First housing layer behind a 28 mm square motor; it holds and cools the power board. Datum: axis and motor's rear face, z rearwards, x right, y up.

- Motor: 10 mm H8 centring bore. Corner reliefs 2.4 mm deep start 8.8 mm off the centrelines; those at upper right and lower left hold screw heads.
- Magnet holder, 7.6 mm, turns up to z = 2.
- Pin socket, 5.5 × 3 mm, at (0, 10.6), from z = 0.3. A cover tongue below y = 13.2 reaches z = 1.7.
- Board: front face at z = 4.7, 1 mm thick, M1.6 screws at ±(10.1, 10.1). Angle chip on the axis, 6 × 4.9 mm, from z = 3.
- 1.4 W leaves the board through a 6 mm square pad at (-7.4, 0.5), 0.8 mm thick when squeezed.
- Next layer at z = 8, with a 26.2 mm square lip 0.7 mm high. M2 screws pass at (-11.5, 11.5) and (11.5, -11.5).
- 2,000 a year; low tooling cost.

The layer must carry heat and hold several heights closely, with little money for tools. It is milled from 6061 bar in two set-ups.

- A 9.95 mm register, 1.2 high, centres it in the motor's bore. Two lugs, 2.2 mm deep, fill the free reliefs and stop it turning.
- The floor is 1.9 mm thick. An 8.2 mm hole clears the magnet holder by 0.3 mm, and a window 11 mm wide lets the pin socket and tongue through.
- Two corner posts rise to 4.7 mm for the board, with M1.6 threads.
- A land 6.8 mm wide grows from the left wall to z = 3.9, which squeezes the pad to 0.8 mm and leads its heat into the wall. It ends at x = -4.4, clear of the angle chip.
- Walls are 1.5 mm. A 26.4 mm square rebate, 0.8 deep, takes the next layer's lip.
- Most inside corners have a 1.6 mm radius, for a 3 mm cutter.

CAD program (build123d, mm):

```python
"""Drive frame."""

import math
from build123d import *

FRAME, CORNER = 28, 1.2
HALF = FRAME / 2
SEAM = 0.15  # edge break at the seams of the drive housing
BOLT = 11.5  # NEMA 11: four M2.5 on a 23 mm square
COVER_CORNERS = [(-BOLT, BOLT), (BOLT, -BOLT)]
REAR_CAP_AT, REAR_CAP_H = 44, 7.8
DRIVE_FRAME_AT, DRIVE_FRAME_H = REAR_CAP_AT + REAR_CAP_H, 8
CONTROL_FRAME_AT, CONTROL_FRAME_H = DRIVE_FRAME_AT + DRIVE_FRAME_H, 8.7
COVER_AT = CONTROL_FRAME_AT + CONTROL_FRAME_H
LEAD_IN = 0.3
REGISTER_D, REGISTER_H, REGISTER_PLAY = 10, 1.2, 0.05  # centres the drive frame on the rear cap
NOTCH_FLOOR = 8.6
HOOD_WALL, HOOD_PLUG, HOOD_PLAY = 0.7, 1.5, 0.1
ROOM, ROOM_R, BOSS_EDGE, CUTTER_R = 12.5, 2.2, 9.2, 1.6
POST, POST_EDGE = 10.1, 8.3  # board screws and their posts
POSTS = [(POST, POST), (-POST, -POST)]
FLOOR_T, FLOOR_HOLE, WINDOW_W = 1.9, 8.2, 11
LAND_EDGE, LAND_W = -4.4, 6.8  # the raised land in the drive frame that takes the bridge's heat
REBATE = 13.2
REBATE_DEEP = 0.8
SCREW_HOLE = 2.2
LUG_EDGE, LUG_R, LUG_H = 9, 2.6, 2.2
BOARD_T = 1
BOARD_GAP = 5
SOCKET_BOARD_AT = COVER_AT
CONTROL_BOARD_AT = SOCKET_BOARD_AT - BOARD_GAP - BOARD_T
DRIVE_BOARD_AT = CONTROL_BOARD_AT - BOARD_GAP - BOARD_T
BRIDGE_XY = (-6.7, 0.5)
PAD_GAP = 0.8
ON_FLOOR = (Align.CENTER, Align.CENTER, Align.MIN)
HANGING = (Align.CENTER, Align.CENTER, Align.MAX)


def turned(corners, angle):
    c, s = math.cos(math.radians(angle)), math.sin(math.radians(angle))
    return [(x * c - y * s, x * s + y * c, r) for x, y, r in corners]


def all_round(corners, count):
    return [p for k in range(count) for p in turned(corners, 360 * k / count)]


def box_outline(x0, y0, x1, y1, r):
    return [(x0, y0, r), (x1, y0, r), (x1, y1, r), (x0, y1, r)]


def body_outline(r=0):
    return all_round([(HALF, HALF - CORNER, r), (HALF - CORNER, HALF, r)], 4)


def room_outline(half, play=0, posts=False):
    """The inside of a housing layer, round the bosses of the two cover screws; with play, the board that lies in it."""
    h, b, p = half - play, BOSS_EDGE - play, POST_EDGE
    free = [(h, p, CUTTER_R), (p, p, CUTTER_R), (p, h, CUTTER_R)] if posts else [(h, h, ROOM_R - play)]
    return all_round([*free, (-b, h, CUTTER_R - play), (-b, b, CUTTER_R + play), (-h, b, CUTTER_R - play)], 2)


def well_outline(y, width, tip):
    """The room between a frame's posts, with a tongue of metal that reaches in from the left wall to x = tip."""
    room = room_outline(ROOM, posts=True)
    k = [p[:2] for p in room].index((-ROOM, BOSS_EDGE)) + 1
    return [*room[:k], *((x, y + side * width / 2, r) for x, side, r in ((-ROOM, 1, CUTTER_R), (tip, 1, 0.5), (tip, -1, 0.5), (-ROOM, -1, CUTTER_R))), *room[k:]]


def drive_well_outline():
    return well_outline(BRIDGE_XY[1], LAND_W, LAND_EDGE)


def lead_window_outline():
    return box_outline(-WINDOW_W / 2, NOTCH_FLOOR, WINDOW_W / 2, HALF - HOOD_PLUG + HOOD_WALL + HOOD_PLAY, CUTTER_R)


def shape(corners, z=0):
    """The face inside an outline, at a height."""
    points = [Vector(x, y, z) for x, y, _ in corners]
    arcs = []
    for before, here, after, (_, _, r) in zip(points[-1:] + points, points, points[1:] + points[:1], corners):
        a, b = (before - here).normalized(), (after - here).normalized()
        half = math.acos(a.dot(b)) / 2
        arcs.append((here + a * r / math.tan(half), here + (a + b).normalized() * (r / math.sin(half) - r), here + b * r / math.tan(half), r))
    edges = []
    for (start, middle, end, r), following in zip(arcs, arcs[1:] + arcs[:1]):
        if r:
            edges.append(Edge.make_three_point_arc(start, middle, end))
        if (following[0] - end).length > 1e-6:
            edges.append(Edge.make_line(end, following[0]))
    face = Face(Wire(edges))
    return face if face.normal_at().Z > 0 else -face


def circles(part, d, z):
    """The round edges of one diameter at one height."""
    return part.edges().filter_by(GeomType.CIRCLE).filter_by(lambda e: abs(2 * e.radius - d) < 1e-3 and abs(e.arc_center.Z - z) < 1e-3)


def lug_outlines():
    lug = [(LUG_EDGE, LUG_EDGE, LUG_R), (HALF, LUG_EDGE, 0), (HALF, HALF - CORNER, 0), (HALF - CORNER, HALF, 0), (LUG_EDGE, HALF, 0)]
    return [turned(lug, a) for a in (90, 270)]


def rebate_outline(play=0):
    return box_outline(play - REBATE, play - REBATE, REBATE - play, REBATE - play, CUTTER_R - play)


seat = DRIVE_BOARD_AT - DRIVE_FRAME_AT
with BuildPart() as frame:
    extrude(shape(body_outline()), amount=DRIVE_FRAME_H)
    chamfer(frame.edges().group_by(Axis.Z)[-1], SEAM)
    extrude([shape(lug, -LUG_H) for lug in lug_outlines()], amount=LUG_H)
    Cylinder((REGISTER_D - REGISTER_PLAY) / 2, REGISTER_H, align=HANGING)
    chamfer(circles(frame, REGISTER_D - REGISTER_PLAY, -REGISTER_H), LEAD_IN)
    extrude(shape(rebate_outline(), DRIVE_FRAME_H - REBATE_DEEP), amount=REBATE_DEEP, mode=Mode.SUBTRACT)
    extrude(shape(room_outline(ROOM), seat), amount=DRIVE_FRAME_H, mode=Mode.SUBTRACT)
    extrude(shape(room_outline(ROOM, posts=True), seat - PAD_GAP), amount=DRIVE_FRAME_H, mode=Mode.SUBTRACT)
    extrude(shape(drive_well_outline(), FLOOR_T), amount=DRIVE_FRAME_H, mode=Mode.SUBTRACT)
    extrude(shape(lead_window_outline()), amount=FLOOR_T + 0.3, mode=Mode.SUBTRACT)
    Cylinder(FLOOR_HOLE / 2, 2 * DRIVE_FRAME_H, mode=Mode.SUBTRACT)
    with Locations(*COVER_CORNERS):
        Cylinder(SCREW_HOLE / 2, 2 * DRIVE_FRAME_H, mode=Mode.SUBTRACT)
    with Locations(*POSTS):
        Cylinder(1.6 / 2, seat, align=ON_FLOOR, mode=Mode.SUBTRACT)  # M1.6 through

result = frame.part
```
